- Bottom of a stand-on tractor's body; everything else is welded or set on it. 30 a year.
- Datum: hitch-pin axis, x forward, y to each side, in mm.
- Side walls, outside corners: (30, 150), (30, 295), (130, 360), (595, 360), (902, 265), bent to 9 outside radius. The hitch wall closes the rear notch at x = 110.
- Steered drive unit: enters from below about an upright axis at x = 765 and sweeps a radius of 125. Its 200 wheel must also come out forward.
- Rear wheels: 125 diameter, centres (105, ±250), 62.5 above the ground, between cheeks 61 apart. About 650 N each.
- Floor underside: 44 above the ground.
- Inner walls welded on the floor, alike on both sides: spine along y = 0; wheel cheeks from x = 34 to 202; bulkhead x = 202 to 206; battery kerb y = 291 to 295; cross bar x = 604 to 628; drive unit's well, back x = 628 to 632, sides y = 133 to 137. Beside the well, a ballast plate lies on the floor from x = 640 forward.
- Batteries: 32 kg each, x = 209 to 604, y = 2 to 288. Each needs 15 cm² of air inlet outside y = 295.
- A skid is screwed up by M10 at (660, ±300).
- Damp floors; water must not stand inside.

The floor is a flat plate with many openings, so I laser-cut it from 5 mm S235, which welds readily to the walls. It is powder coated with the finished body.

The outline follows the outside of the walls. A 262 mm round opening passes the drive unit with 6 mm to spare all round. From there a 210 mm wide slot runs out through the nose, so the 200 mm wheel can leave forward.

Each rear wheel gets a 132 × 61 mm cut-out. At floor height the wheel is about 122 mm long, which leaves 5 mm at each end.

Beside each battery, four slots of 60 × 8 mm give 18.6 cm² of inlet, and they also drain. Five 10 mm holes a side drain the other compartments. The skid screws pass through 11 mm holes. Both faces have their edges broken before coating.

CAD program (CadQuery, mm):

```python
"""Floor. Its underside lies on z = 0, which is 44 above the ground."""

import cadquery as cq

SHEET = 5
FORK_GAP = 61
TUB, TUB_R = 4, 5  # side walls: thickness of the sheet, inside radius of its bends
TAIL_X, NOSE_X, HALF_WIDTH = 30, 902, 360
WALL_X = 110
NOTCH_Y = 150
PLATFORM = ((WALL_X, NOTCH_Y), (TAIL_X, NOTCH_Y), (TAIL_X, 295), (130, HALF_WIDTH), (595, HALF_WIDTH), (NOSE_X, 265))
STEER_X = 765
WELL_OPENING = 262
REAR_X = 105
REAR_Y = 250
REAR_D = 125
DOOR = 210
SKID_AT = (660, 300)
INLET_SIZE, INLET_PITCH, INLET_COUNT, INLET_AT = (60, 8), 85, 4, (405, 325)  # in the floor beside each battery, 18.6 cm2: air comes in, water runs out
FLOOR_DRAIN, FLOOR_DRAINS = 10, ((160, 100), (160, 325), (594, 265), (634, 180), (634, 290))  # one in each corner that could hold water
CLEARANCE = {3: 3.4, 4: 4.5, 5: 5.5, 6: 6.6, 8: 9, 10: 11, 12: 13}


def both_sides(*points):
    return [(x, k * y) for x, y in points for k in (1, -1)]


platform_outline = [*[(x, -y) for x, y in PLATFORM], *PLATFORM[::-1]]
inlets = [(INLET_AT[0] + (i - (INLET_COUNT - 1) / 2) * INLET_PITCH, INLET_AT[1]) for i in range(INLET_COUNT)]

rear_openings = (
    cq.Workplane("XY")
    .pushPoints(both_sides((REAR_X, REAR_Y)))
    .rect(REAR_D + 7, FORK_GAP)
    .extrude(SHEET)
    .edges("|Z")
    .fillet(4)
)

floor = (
    cq.Workplane("XY")
    .polyline(platform_outline)
    .close()
    .extrude(SHEET)
    .edges("|Z")
    .filter(lambda e: abs(e.Center().x - WALL_X) > 1)
    .fillet(TUB_R + TUB)
)
floor = (
    floor.cut(rear_openings)
    .moveTo(STEER_X, 0)
    .circle(WELL_OPENING / 2)
    .cutBlind(SHEET)
    .moveTo(STEER_X + WELL_OPENING / 2, 0)
    .rect(WELL_OPENING, DOOR)
    .cutBlind(SHEET)
    .pushPoints(both_sides(*inlets))
    .slot2D(*INLET_SIZE)
    .cutBlind(SHEET)
    .pushPoints(both_sides(*FLOOR_DRAINS))
    .circle(FLOOR_DRAIN / 2)
    .cutBlind(SHEET)
    .pushPoints(both_sides(SKID_AT))
    .circle(CLEARANCE[10] / 2)
    .cutBlind(SHEET)
)

result = floor
```
